A small energy chain, 40 mm wide, brings air and signals to a gantry loader's ram, and its moving end needs a support there. Heights are from the ram's lower end. The chain's centre is 66 mm out from the ram's left face, and its end seats on a plane 22 mm ahead of the ram's centre, with four M3 screws at 857 and 875 mm, 26 mm apart across. The ram's left face offers M5 threads at 792 and 832 mm, 8 mm ahead of centre. The lines cross from the chain into a 14 mm hole in that face at 925 mm, so their way must stay open. A rack on the same face begins 1 mm behind the ram's centre. Moving at full acceleration, chain and lines pull with about 40 N. Build 60 a year.

The load is small and the offset is large, so I fold a channel from 3.04 mm DC01, 93 mm wide and 177 mm tall, and powder-coat it.

The short flange screws to the ram. It is 25 mm deep, which stops it 1 mm short of the rack. The 38 mm lip on the far side stiffens the face and stands 4 mm outside the chain.

That lip would block the hexagon key for the M5 screws, so two 6 mm holes in it line up with them.

Above 849 mm, which is 74 mm up the bracket, the face is cut back to a neck that starts 42 mm from the ram. This opens the way for the lines into the ram's wall and still backs the whole width of the chain.

The sheet is thick enough for six pitches of M3, so the chain's end screws straight into it.

The part in OpenSCAD (millimetres):

```openscad
// Ram bracket. Its face lies on z = 0; the short flange at x = 0 is screwed to the ram.
//
// y = 0 is 775 mm above the ram's lower end; z = 0 is 25 mm ahead of the ram's centre, and z points back.

$fn = 96;
eps = 0.01;

BRACKET_T = 3.04;
CLEAR_5 = 5.5;

// The four corners of a rectangle about x, y, anticlockwise from the lower left.
function grid(across, along, x = 0, y = 0) =
    [for (c = [[-1, -1], [1, -1], [1, 1], [-1, 1]]) [x + c[0] * across / 2, y + c[1] * along / 2]];

RAM = 56;
RAM_X = -18;
RAM_Z = 1460;
Z_CHAIN_MOVING = 2294;
Z_CHAIN_SCREW = 3;
Z_CHAIN_X = -112;
Z_MOVING_HOLES = grid(18, 26, 32);
BRACKET_W = 93;
BRACKET_H = 177;
BRACKET_AT = 775;
BRACKET_NECK = 42;
BRACKET_STEP = 74;
BRACKET_FOOT = 25;
BRACKET_LIP = 38;
BRACKET_SCREWS = [17, 57];
BRACKET_SCREW_IN = 17;
ACCESS_HOLE = 6;

module right() {
    rotate([90, 0, 90]) children();
}

// Holes that go in against z from the given height; at a thread's major diameter they are tapped through.
module drill(places, d, depth, height) {
    for (p = places)
        translate([p[0], p[1], height - depth - eps])
            cylinder(d = d, h = depth + 2 * eps);
}

module rounded_rectangle(size, r) {
    offset(r = r) offset(delta = -r) square(size);
}

// A folded U on y = 0, by its outside sizes, bent at an inside radius of t.
module channel_section(width, leg0, leg1, t) {
    tall = 2 * max(leg0, leg1);
    difference() {
        rounded_rectangle([width, tall], 2 * t);
        translate([t, t]) rounded_rectangle([width - 2 * t, tall], t);
        translate([-eps, leg0]) square([width / 2 + eps, tall]);
        translate([width / 2 - eps, leg1]) square([width / 2 + 2 * eps, tall]);
    }
}

t = BRACKET_T;
screws = [for (y = BRACKET_SCREWS) [y, BRACKET_SCREW_IN]];
chain_screws = [for (h = Z_MOVING_HOLES)
    [RAM_X - RAM / 2 - Z_CHAIN_X + h[1], Z_CHAIN_MOVING + h[0] - RAM_Z - BRACKET_AT]];

difference() {
    translate([0, BRACKET_H, 0])
        rotate([90, 0, 0])
            linear_extrude(BRACKET_H)
                channel_section(BRACKET_W, BRACKET_FOOT, BRACKET_LIP, t);
    translate([-BRACKET_NECK, BRACKET_STEP, -eps])
        linear_extrude(BRACKET_FOOT + 2 * eps)
            rounded_rectangle([2 * BRACKET_NECK, 2 * (BRACKET_H - BRACKET_STEP)], 8);
    right() drill(screws, CLEAR_5, t, t);
    right() drill(screws, ACCESS_HOLE, t, BRACKET_W);  // plain holes for the hexagon key, not tapped
    drill(chain_screws, Z_CHAIN_SCREW, t, t);
}
```
